As the roof of a racing quadcopter, this plate carries a 120 g action camera centred at y 17 mm, through landings of 20 g. Positions are from the craft's centre, y forward. It screws to M3 pillars at (±16.5, 37.5) and (±13.75, -37), and locates two upright camera walls, 1.5 mm thick with tabs 5.4 mm wide and 1.9 mm tall, at (±14.75, 31). A pilot's camera between those walls pivots 14.15 mm below the plate at y 31, and its lens, up to 15.5 mm across, must tilt 40° up past the front edge. A radio transmitter of 11 x 14 mm is taped underneath at y -28, with its aerial close by, and an aerial bracket lies on top at the rear, under the same two screws. Propeller discs of 127 mm turn about (±77.8, ±77.8). We build 1,000 a year.

Metal or carbon over the transmitter would screen its aerial, so the plate is phenolic laminate, which is also light. It is routed from 2 mm sheet, enough to contain the walls' tabs.

At 20 g the action camera presses with 24 N. Taking the plate as a beam between front and rear pillars, the moment is about 310 N mm where the windows and side slots leave 12.6 mm of width. That gives 37 MPa, well inside what the laminate bears in bending.

The front edge is notched to about y 35.6 at the middle, so the lens can rise through it, with a horn on either side. Three windows save mass, and a 9.6 mm strip behind them, between two slots, takes the transmitter's tape. The front corners stay about 6 mm outside the propeller discs.

The model, in FreeCAD:

```python
"""Top plate."""

import math

import FreeCAD as App
import Part
from FreeCAD import Vector

PLATE_T = 2
WALL_T = 1.5
M3_CLEAR = 3.2
FRONT_POST, REAR_POST = (16.5, 37.5), (13.75, -37)
CAMERA_BAY = 28
PIVOT_Y = 31
WALL_X = (CAMERA_BAY + WALL_T) / 2
TAB_SLOT_L, TAB_SLOT_W = 6.3, 1.7
TOP_HALF = [(0, 34.7, 12), (7.7, 37.8, 2), (10.5, 47.7, 0.8), (19.2, 40.3, 5), (20.9, 31, 4), (17.4, 20, 20), (16.5, 11.9, 1), (15.7, 11, 1),
            (15.7, -9.8, 1), (16.6, -10.7, 1), (16.6, -26.5, 5), (19.5, -31, 3), (16.4, -40.7, 3.5), (11, -40.7, 2), (8.5, -37.5, 2), (0, -37.5, 0)]
TOP_WINDOWS = [[(0, 29.2, 12), (10.9, 33.8, 1.2), (10.9, 28.2, 2), (0, 19.9, 2.5)],
               [(0, 14.5, 4), (7.4, 17.1, 1.2), (7.4, 4, 5), (0, -3, 3)],
               [(0, -6.6, 3), (7.4, -13, 4), (7.4, -19.9, 1.2), (0, -17.2, 5)]]
TOP_SLOTS = [(12.6, -10.3, 11.8, 2), (12.6, -31.5, -15.7, 2), (6, -35, -22.3, 2.4)]     # x, from y, to y, width


def both(x, y):
    return [(x, y), (-x, y)]


def whole(half):
    """The corners of a symmetric outline."""
    return half + [(-x, y, r) for x, y, r in reversed(half) if x]


def rounded(corners):
    """A face from corners (x, y, radius)."""
    points = [Vector(x, y, 0) for x, y, radius in corners]
    bends = []      # start, middle and end of the arc at each corner
    for i, (x, y, radius) in enumerate(corners):
        corner = points[i]
        if not radius:
            bends.append((corner, corner, corner))
            continue
        back = (points[i - 1] - corner).normalize()
        ahead = (points[(i + 1) % len(points)] - corner).normalize()
        half_angle = back.getAngle(ahead) / 2
        inward = (back + ahead).normalize()
        setback = radius / math.tan(half_angle)
        middle = corner + inward * (radius / math.sin(half_angle) - radius)
        bends.append((corner + back * setback, middle, corner + ahead * setback))
    edges = []
    for i, (start, middle, end) in enumerate(bends):
        edges.append(Part.LineSegment(bends[i - 1][2], start).toShape())
        if corners[i][2]:
            edges.append(Part.Arc(start, middle, end).toShape())
    return Part.Face(Part.Wire(edges))


def slot(x, start, end, width):
    """A face of a round-ended slot along y."""
    r = width / 2
    low, high = start + r, end - r
    return Part.Face(Part.Wire([
        Part.LineSegment(Vector(x + r, low, 0), Vector(x + r, high, 0)).toShape(),
        Part.Arc(Vector(x + r, high, 0), Vector(x, end, 0), Vector(x - r, high, 0)).toShape(),
        Part.LineSegment(Vector(x - r, high, 0), Vector(x - r, low, 0)).toShape(),
        Part.Arc(Vector(x - r, low, 0), Vector(x, start, 0), Vector(x + r, low, 0)).toShape(),
    ]))


POSTS = both(*FRONT_POST) + both(*REAR_POST)

up = Vector(0, 0, PLATE_T)
plate = rounded(whole(TOP_HALF)).extrude(up)
cuts = [rounded(whole(window)).extrude(up) for window in TOP_WINDOWS]
for x, start, end, width in TOP_SLOTS:
    for side in (x, -x):
        cuts.append(slot(side, start, end, width).extrude(up))
for x, y in both(WALL_X, PIVOT_Y):
    cuts.append(slot(x, y - TAB_SLOT_L / 2, y + TAB_SLOT_L / 2, TAB_SLOT_W).extrude(up))
for x, y in POSTS:
    cuts.append(Part.makeCylinder(M3_CLEAR / 2, PLATE_T, Vector(x, y, 0)))

result = plate.cut(cuts).removeSplitter()
Part.show(result)
```
